Two identical shelves, one above the other, join the body sides of a toy robot at its tail and hold the upright bearing of a swivelling tail wheel. Positions are from the middle of the slots described here.
- Body sides: 2 mm thick, inner faces 39 mm apart, each with a level slot 23 mm long and 1.8 mm high. They end 21 mm behind the datum.
- Bearing: 9 mm across, upright on the centre line, 17 mm ahead of the datum. A 14 mm shoulder on it rests against the shelf.
- Load: up to 1 N from the tail wheel, plus its sideways pull.
- A child pushes it together by hand, without glue, and can take it apart.
- 100,000 a year.

The slots are 1.8 mm high, so 2 mm foam board is squeezed by 0.2 mm and holds by itself. The shelf is one die-cut piece, flat and the same either way up, so both places take it.

Its body is 39 mm wide and sets the distance between the sides. A tab 23 mm long on each edge passes through the panel and stands 3 mm proud, where a thumb can push it back out. The tab's outer corners are rounded to 1.5 mm so that they find the slot.

The bearing hole is 8.7 mm for a 9 mm bearing, which makes it grip. The shelf runs 27 mm ahead of the datum, leaving 5.6 mm of board in front of the hole, and 18 mm behind it, inside the ends of the body sides.

CAD program (build123d, mm):

```python
"""Tail shelf."""

from build123d import *

BOARD = 2
GRIP = 0.3
BODY_X = 19.5  # inner face of a body side
SHELF_Y = 92
SHELF_FRONT, SHELF_BACK = 65, 110
SHELF_TAB_L, SHELF_TAB_OUT, TAB_R = 23, 3, 1.5
CASTOR_Y = 75
CASTOR_BEARING_D = 9


def both_sides(half):
    """The corners of an outline that is symmetric about X = 0, from those of its right half."""
    return [*half, *[(-x, y, r) for x, y, r in reversed(half)]]


def outline(corners, plane=Plane.XY):
    """A face from its corners (x, y, radius)."""
    with BuildSketch(plane) as sketch:
        Polygon(*[c[:2] for c in corners], align=None)
        for x, y, radius in corners:
            if radius:
                fillet(sketch.vertices().sort_by_distance((x, y, 0))[0], radius)
    if sketch.sketch.faces()[0].normal_at().dot(plane.z_dir) < 0:
        return outline(corners[::-1], plane)
    return sketch.sketch


SHELF_OUTLINE = both_sides([
    (BODY_X, SHELF_FRONT - SHELF_Y, 1), (BODY_X, -SHELF_TAB_L / 2, 0),
    *[(BODY_X + BOARD + SHELF_TAB_OUT, way * SHELF_TAB_L / 2, TAB_R) for way in (-1, 1)],
    (BODY_X, SHELF_TAB_L / 2, 0), (BODY_X, SHELF_BACK - SHELF_Y, 1),
])
SHELF_HOLES = [((0, CASTOR_Y - SHELF_Y), CASTOR_BEARING_D - GRIP)]
corners = SHELF_OUTLINE
holes = SHELF_HOLES
slots = ()
thickness = BOARD

with BuildPart() as part:
    with BuildSketch():
        add(outline(corners))
        for at, diameter in holes:
            with Locations(at):
                Circle(diameter / 2, mode=Mode.SUBTRACT)
        for cut in slots:
            add(outline(cut), mode=Mode.SUBTRACT)
    extrude(amount=thickness)

result = part.part
```
